At the nose of a 310 g robot a bar spins on a fixed upright spindle. This part holds the spindle in the lower deck and sets the bar's height. It must also weigh at least 15.5 g, because the nose needs ballast to stay on the floor.

Datum: the deck's underside, on the spindle's axis. The deck is 2.5 mm plywood with a 9.92 mm hole, in a nose of 15.5 mm radius. The spindle is 2 mm wire and passes right through. On top, at exactly 12.5 mm, rest a 3 mm tube and a washer of 7 mm outside diameter. Below the deck, keep within 5 mm.

A knock on the spindle puts 33 N sideways on the top end. A hand on the robot can push down with 30 N. Indoor air, 20,000 a year.

The ballast picks the material. In aluminium, even a flange that fills the room below the deck would leave it under 13 g; steel gives 16 g. Free-cutting steel turns quickly from bar, in one chucking. It is then tumbled and zinc-plated against rust.

The hub is 10 mm in diameter, 0.08 mm tight in the deck, and rises 12.5 mm to a flat top that carries washer and tube. Below the deck a flange of 20 mm diameter and 3.5 mm thickness holds over half the metal. It also bears on the plywood round the hole when a sideways knock tries to tip the hub.

The bore is 2.1 mm through the full 16 mm, so the wire slides in and is guided over a long length. 0.5 mm chamfers lead the hub into its hole and break the flange's edges.

In the deck, a downward push meets only the press fit, so its hold has to be tested.

CAD program (CadQuery, mm):

```python
"""Spindle boss. Pressed into the lower nose from below. It takes the blade's blows into the deck and sets the blade's height,
and its 16 g of steel bring the centre of mass ahead of the axle."""

import cadquery as cq

PLY = 2.5  # the deck's nominal thickness
LOWER_Z, DECK_GAP = 16.5, 28
FLOOR_Z = LOWER_Z + PLY
UPPER_Z = FLOOR_Z + DECK_GAP
SLIP_BORE = 2.1
TUBE_L = 18
BOSS_D, BOSS_FLANGE_D, BOSS_FLANGE_T, BOSS_CHAMFER = 10, 20, 3.5, 0.5
BOSS_TOP_Z = UPPER_Z - TUBE_L
BOSS_H = BOSS_TOP_Z - LOWER_Z


flange = cq.Workplane("XY").circle(BOSS_FLANGE_D / 2).extrude(-BOSS_FLANGE_T).edges("%CIRCLE").chamfer(BOSS_CHAMFER)
boss = (
    cq.Workplane("XY")
    .circle(BOSS_D / 2)
    .extrude(BOSS_H)
    .faces(">Z")
    .edges()
    .chamfer(BOSS_CHAMFER)
    .union(flange)
    .faces(">Z")
    .workplane(origin=(0, 0, BOSS_H))
    .hole(SLIP_BORE)
)

result = boss
```
